A care robot's sensor head stands on an upright mast, hidden in a loose outer sleeve. From the deck up, the mast stands in a socket of 50.2 mm bore between 5 and 105 mm; cables enter from the right at 30 through a 20 mm hole, an M5 locking screw enters from the rear at 68, the socket's split top clamps the mast from 80 to 105 and so holds its height, three push buttons 32 apart, with bodies and plugs that reach past the mast's front wall, are centred at 700, and their holder needs two M3 threads 104 apart about the same centre. The head's 45.6 mm plug fills the top 30 mm below 866 and takes an M4 screw from each side at 859; the height must adjust by 2 mm either way, the leads are fitted before the mast goes in, and a sideways push of 43 N acts at 950.

Socket and head plug point to a stock size, 50 × 2 mm drawn tube, here in 6063-T6. Sawn to 859 mm, it stands 2 mm above the socket's floor, which leaves room to let it down.

At the socket's mouth the push bends it with 43 × 845 = 36,000 N mm. The section modulus is 3,480 mm³, so the stress is 10 MPa and the head moves about 1.4 mm at the height of the push.

The cable notch is 24 mm wide and open at the bottom, so the mast can be lowered over leads that are already in place. The locking screw gets a slot 5.5 wide and 9.5 long, for the height adjustment. One slot of 24 × 88 mm in the front wall takes all three buttons; bending is lower there, about 6 MPa. The M3 threads are tapped straight into the 2 mm wall.

Notch and slots are routed in V-blocks and the holes drilled in a jig.

The part in CadQuery (millimetres):

```python
"""Mast. Its cable notch is open below, so that it stands in its socket over the leads.
The origin is the middle of its lower end, 7 above the deck's top, and +Y points ahead.
BUTTON_Z, DECK_Z, MAST_Z, MAST_TOP and PLUG_SCREW_Z count from the floor, 250 below the deck's top."""

import cadquery as cq

BUTTON_Z = 950
BUTTON_PITCH = 32
BUTTON_WAY = 24
SADDLE_PITCH = 104
PLATE_T = 5
DECK_Z = 245
DECK_TOP = DECK_Z + PLATE_T
MAST_D = 50
MAST_WALL = 2
MAST_TOP = 1116
SOCKET_H = 105
SOCKET_DEEP = 100
WAY_D = 20
WAY_H = 30
PIN_H = 68
MAST_FLOAT = 2  # the mast is let down until the head sits on a feeler gauge on the sleeve, and clamped there
MAST_Z, PLUG_SCREW_Z = DECK_TOP + SOCKET_H - SOCKET_DEEP + MAST_FLOAT, MAST_TOP - 7
CLEAR = {3: 3.4, 4: 4.5, 5: 5.5, 6: 6.6}

MAST_NOTCH, MAST_PIN_Z = (DECK_TOP + WAY_H - MAST_Z, WAY_D + 2 * MAST_FLOAT), DECK_TOP + PIN_H - MAST_Z

mast = (
    cq.Workplane("XY")
    .circle(MAST_D / 2)
    .circle(MAST_D / 2 - MAST_WALL)
    .extrude(MAST_TOP - MAST_Z)
)
notch = (
    cq.Workplane("YZ")
    .slot2D(2 * MAST_NOTCH[0] + MAST_NOTCH[1], MAST_NOTCH[1], 90)
    .extrude(MAST_D)
)
pin_slot = (
    cq.Workplane("XZ", origin=(0, 0, MAST_PIN_Z))
    .slot2D(2 * MAST_FLOAT + CLEAR[5], CLEAR[5], 90)
    .extrude(MAST_D)
)
button = cq.Workplane("ZX", origin=(0, 0, BUTTON_Z - MAST_Z))
button_way = button.slot2D(2 * BUTTON_PITCH + BUTTON_WAY, BUTTON_WAY).extrude(MAST_D)
plug_screws = (
    cq.Workplane("YZ", origin=(0, 0, PLUG_SCREW_Z - MAST_Z))
    .circle(CLEAR[4] / 2)
    .extrude(MAST_D, both=True)
)
saddle_pins = button.rarray(SADDLE_PITCH, 1, 2, 1).circle(3 / 2).extrude(MAST_D)

result = mast.cut(notch).cut(pin_slot).cut(button_way).cut(plug_screws).cut(saddle_pins)
```
